One push button starts and stops a small floor robot, pressed by a finger with about 3 N. It passes a deck 1.7 mm thick through a rounded square hole 10.1 mm wide and sits on the 3 x 2 mm stem of a latching switch, whose top is 0.6 mm above the deck when up. The stem moves 2 mm and stays 1.5 mm down when latched; the switch's body ends 5.5 mm below the deck's top face. The button must stay above the deck at full stroke and must not fall out through the hole. The yearly need is 200,000.

The button is a small ABS moulding, 9.3 mm wide, so it has 0.4 mm of play on each side and does not rub in the deck. Its top stands 2.3 mm proud. Latched it is still 0.8 mm up, which shows the state, and at full stroke 0.3 mm remains.

A socket 2.96 x 1.96 mm and 3.7 mm deep grips the switch stem with a light press, so no other fastening is needed. A flange 11.7 mm long lies 0.4 mm under the deck. It is wider than the hole, so the button cannot come out upwards. At full stroke the flange is still 0.4 mm above the switch body. The top edge is rounded by 0.7 mm for the finger. The mould parts and gates at the flange, out of sight.

The model, in CadQuery:

```python
"""Button, upright. Its origin lies on the flange's upper face, 2.1 mm below the deck's top face when the button is up.
DECK_Z and the other heights ending in _Z count from the floor that the robot stands on."""

from math import radians, sqrt, tan
import cadquery as cq

WALL = 1.7
DRAFT = 0.7
SNUG = 0.04
DECK_Z = 45
CEILING_Z = DECK_Z - WALL
BUTTON_W = 9.3
BUTTON_CORNER = 2.6
BUTTON_Z = 47.3
FLANGE_Z = CEILING_Z - 0.4
STEM = (3, 2)
STEM_Z = 45.6


def rounded(length, width, corner):
    return cq.Sketch().rect(length, width).vertices().fillet(corner)


def cushion(width, corner, inset=0):
    """A square with bulging sides and round corners."""
    radius = 1.5 * width - inset
    side = radius - width
    tip = (sqrt(2 * radius**2 - width**2) - width) / 2
    return (
        cq.Sketch()
        .arc((tip, -tip), (side, 0.0), (tip, tip))
        .arc((tip, tip), (0.0, side), (-tip, tip))
        .arc((-tip, tip), (-side, 0.0), (-tip, -tip))
        .arc((-tip, -tip), (0.0, -side), (tip, -tip))
        .assemble()
        .vertices()
        .fillet(corner - inset)
    )


def cushion_pad(width, corner, z0, z1, draft=DRAFT):
    """The cushion, drawn from z0 up to z1 and narrowing by the draft on its way."""
    height = z1 - z0
    top = cushion(width, corner, height * tan(radians(draft)))
    return (
        cq.Workplane("XY", origin=(0, 0, z0))
        .placeSketch(cushion(width, corner), top.moved(cq.Location(cq.Vector(0, 0, height))))
        .loft(ruled=True)
    )


def make_button():
    height = BUTTON_Z - FLANGE_Z
    button = cushion_pad(BUTTON_W, BUTTON_CORNER, 0, height, draft=1).faces(">Z").edges().fillet(0.7)

    # flange under the deck
    flange = cq.Workplane("XY").placeSketch(rounded(BUTTON_W + 2.4, BUTTON_W, 1.5)).extrude(-1, taper=DRAFT)
    hollow = cushion_pad(BUTTON_W - 2, BUTTON_CORNER - 1, -1, -0.2)

    socket = cq.Workplane("XY").placeSketch(rounded(STEM[0] + 2, STEM[1] + 2, 0.8)).extrude(-1, taper=DRAFT)
    stem = (
        cq.Workplane("XY", origin=(0, 0, -1))
        .rect(STEM[0] - SNUG, STEM[1] - SNUG)
        .extrude(STEM_Z - FLANGE_Z + 1)
    )
    return button.union(flange).cut(hollow).union(socket).cut(stem)


result = make_button()
```
